A lid is wanted, 3,000 a year, to close the middle of a three-jaw gripper's top face against dirt and a light oil film; it carries no working load. It lies flush in a recess 32 mm across and 1.9 deep, over three M3 threads at radius 11.5 and 60, 180 and 300°, and a mechanism below rises to 0.4 mm under the recess floor. Jaw necks 8 mm wide pass through it at 0, 120 and 240°, their inner faces moving between radius 11.3 and 15.3, while the jaws' tops, just above it, reach in to radius 10 when closed and 14 when open; the lid must lift straight out with the jaws open.

With no load and a plain outline, the lid can be flat sheet. Stainless 304 needs no coating against oil and fingerprints, and laser cutting needs no press tool. The sheet is 1.9 mm thick, so it fills the recess and nothing protrudes toward the mechanism.

The disc is 31.6 mm across, 0.2 mm clear all round. Three notches, 8.6 mm wide, run out through the rim. They start at radius 10.9, which leaves 0.4 mm to a closed jaw's neck. A closed jaw's top reaches 0.9 mm further in and hides the notch, but for a slit of 0.3 mm at each side. With the jaws open, their tops stand within the notches' outline, so the lid lifts past them.

The screw holes are 3.4 mm, countersunk to 6.3 mm, so the M3 heads lie flush.

The part in build123d (millimetres):

```python
"""Cover."""

import math
from build123d import *

JAW_ANGLES = (0, 120, 240)
BOLT_ANGLES = tuple(a + 60 for a in JAW_ANGLES)  # cover screws
NECK_W = 7.99  # inside 8 h9, for the finger
THROAT_R = 11.3  # the neck stands back where it passes the cover
RECESS_D, COVER_PLAY = 32, 0.4
COVER_T = 1.9  # order the sheet by thickness: 14 gauge stainless is nominally 1.98 and would stand proud
NOTCH_W, NOTCH_R = NECK_W + 0.6, THROAT_R - 0.4  # for the jaws' necks
SCREW_R, SCREW_HOLE, SINK_D = 11.5, 3.4, 6.3  # ISO 15065 countersink: the heads lie flush


def polar(radius, angle, z=0):
    return (radius * math.cos(math.radians(angle)), radius * math.sin(math.radians(angle)), z)


with BuildPart() as cover:
    with BuildSketch():
        Circle((RECESS_D - COVER_PLAY) / 2)
        with PolarLocations(NOTCH_R, 3):
            Rectangle(NOTCH_R, NOTCH_W, align=(Align.MIN, Align.CENTER), mode=Mode.SUBTRACT)
    extrude(amount=COVER_T)
    with Locations(*[polar(SCREW_R, a, COVER_T) for a in BOLT_ANGLES]):
        CounterSinkHole(SCREW_HOLE / 2, SINK_D / 2, counter_sink_angle=90)

result = cover.part
```
